In a sewer robot's head this part carries a suction cup's slide on guide rods that lie behind a disc. From the head's axis and the disc's front face (x outward, y sideways, z forward), arm drawn in: 12 mm rods lie at y 33, z -24 and -69, free from x 4 to 154; between them is an actuator 20 mm square, ending at x 66, whose M6 rod end at x 68 moves the arm out 70 mm. The disc is 12 mm thick, with its edge at x 40. The slide seats on the planes y 44, x -28 to 48, and z 20, x -28 to 26, with M5 screws from the side at x -10, 30, 41, z 10.5, from the front at x 20, y 38, and from behind at x -21, y 37. The cup bar, which is set in or out along the slide, also has its underside at z 20; its tail comes in as far as x 32, and the foot must stay clear of it. Bushes are 12 × 14 × 15, wipers 12 × 18 × 4; a snag brings 444 N along z at x 218, in grit.

The rods are behind the disc and the slide in front, so the part is a fork with a neck that reaches round the disc's edge. It is milled from one piece of 6061, since a joint in the neck would sit where the bending is worst.

Two barrels, 22 mm across and 74 mm long, ride on the rods. They are joined only at the outer end, by a 12 mm yoke, so the fork straddles the actuator and takes its rod end there. Each barrel is reamed right through for two bushes with centres 51 mm apart, and has a wiper's seat at both mouths.

The neck starts at x 43, 3 mm clear of the disc. The foot is 14 mm wide and about 18 mm deep along the pipe beside it. A snag bends it there with 444 × 175 / 770 = 101 MPa, against a yield near 240. Foot and slide meet on two faces, so the corner takes the load and the five screws hold it shut.

The part in FreeCAD (millimetres):

```python
"""Upper lug. A fork of two barrels that ride on the guide rods; its neck reaches round the disc's edge to the slide."""

import FreeCAD as App
import Part
from FreeCAD import Vector

METRIC = {2: (0.4, 3.8, 1.5, 2.2, 4.4), 3: (0.5, 5.5, 2.5, 3.4, 6), 4: (0.7, 7, 3, 4.5, 8), 5: (0.8, 8.5, 4, 5.5, 9.5), 6: (1, 10, 5, 6.6, 11), 8: (1.25, 13, 6, 9, 15), 10: (1.5, 16, 8, 11, 18)}
SINK = 5.5  # counterbore depth of an M5 head
LEAD = 0.4  # lead-in of seats and spigots
BAR_Z = (20, 40)
LUG_Z = 1
LEG_Y = 44
LUG_SCREWS = (-10, 30, 41)
LUG_SCREW_Z = (LUG_Z + BAR_Z[0]) / 2
GUIDE_Y = 33
GUIDE_ZS = (-69, -24)
GUIDE_BUSH = (14, 15)
WIPER = (18, 4)
ACTUATOR_Z = sum(GUIDE_ZS) / 2
LUG_X, LUG_BARREL, LUG_YOKE, LUG_NECK, LUG_FOOT = (6, 80), 22, 68, (43, 62), (-28, 55)
LUG_RELIEF = 26  # from here its foot falls away from the cup bar's tail
LUG_HEEL_SCREW = (-21, 37)  # from behind, it ties the heel to the slide
SLIDE_Y = (30, 54)
SLIDE_SCREW = (20, 38)
X, Y, Z = Vector(1, 0, 0), Vector(0, 1, 0), Vector(0, 0, 1)


def prism(corners, ys):
    """An extruded polygon; a third number rounds that corner."""
    points = [Vector(c[0], ys[0], c[1]) for c in corners]
    body = Part.Face(Part.makePolygon(points + points[:1])).extrude(Y * (ys[1] - ys[0]))
    for radius in sorted({c[2] for c in corners if len(c) == 3}):
        middles = [Vector(c[0], sum(ys) / 2, c[1]) for c in corners if len(c) == 3 and c[2] == radius]
        edges = [e for e in body.Edges if any(e.CenterOfMass.distanceToPoint(m) < 1e-4 for m in middles)]
        body = body.makeFillet(radius, edges)
    return body


def drill(part, points, normal, d, depth):
    for point in points:
        part = part.cut(Part.makeCylinder(d / 2, depth, point, normal * -1))
    return part


def bore(part, points, normal, d, depth):
    part = drill(part, points, normal, d, depth)
    for point in points:
        part = part.cut(Part.makeCone(d / 2 + LEAD, d / 2, LEAD, point, normal * -1))
    return part


def screw_holes(part, points, normal, size, depth, sink=0, across=None):
    part = drill(part, points, normal, METRIC[size][3], depth)
    if sink:
        part = drill(part, points, normal, across or METRIC[size][4], sink)
    return part


def barrel_mouths(x):
    return [Vector(x, GUIDE_Y, z) for z in GUIDE_ZS]


(near, far), (heel, toe), (throat, chin), (low, high), half = LUG_X, LUG_FOOT, LUG_NECK, GUIDE_ZS, LUG_BARREL / 2
fork = [(near, high + half), (near, high - half), (LUG_YOKE, high - half, 4.2), (LUG_YOKE, low + half, 4.2), (near, low + half), (near, low - half), (far, low - half), (far, high + half)]
neck = [(chin, high + half, 4.2), (chin, 6), (toe, 13, 4.2), (toe, BAR_Z[0] - 1), (LUG_RELIEF, BAR_Z[0]), (heel, BAR_Z[0]), (heel, LUG_Z), (throat, LUG_Z, 4.2), (throat, high + half, 4.2)]

lug = prism(fork + neck, (LEG_Y - LUG_BARREL, LEG_Y))
lug = lug.cut(Part.makeBox(far - heel, SLIDE_Y[0], BAR_Z[0] - high - half, Vector(heel, 0, high + half)))
lug = drill(lug, barrel_mouths(near), -X, GUIDE_BUSH[0], far - near)
lug = bore(lug, barrel_mouths(near), -X, *WIPER)
lug = bore(lug, barrel_mouths(far), X, *WIPER)
lug = screw_holes(lug, [Vector(far, GUIDE_Y, ACTUATOR_Z)], X, 6, far - LUG_YOKE)
lug = drill(lug, [Vector(x, LEG_Y, LUG_SCREW_Z) for x in LUG_SCREWS], Y, 5, LEG_Y - SLIDE_Y[0])
lug = drill(lug, [Vector(*SLIDE_SCREW, BAR_Z[0])], Z, 5, BAR_Z[0] - LUG_Z)
lug = screw_holes(lug, [Vector(*LUG_HEEL_SCREW, LUG_Z)], -Z, 5, BAR_Z[0] - LUG_Z, SINK, 9)

result = lug.removeSplitter()
Part.show(result)
```
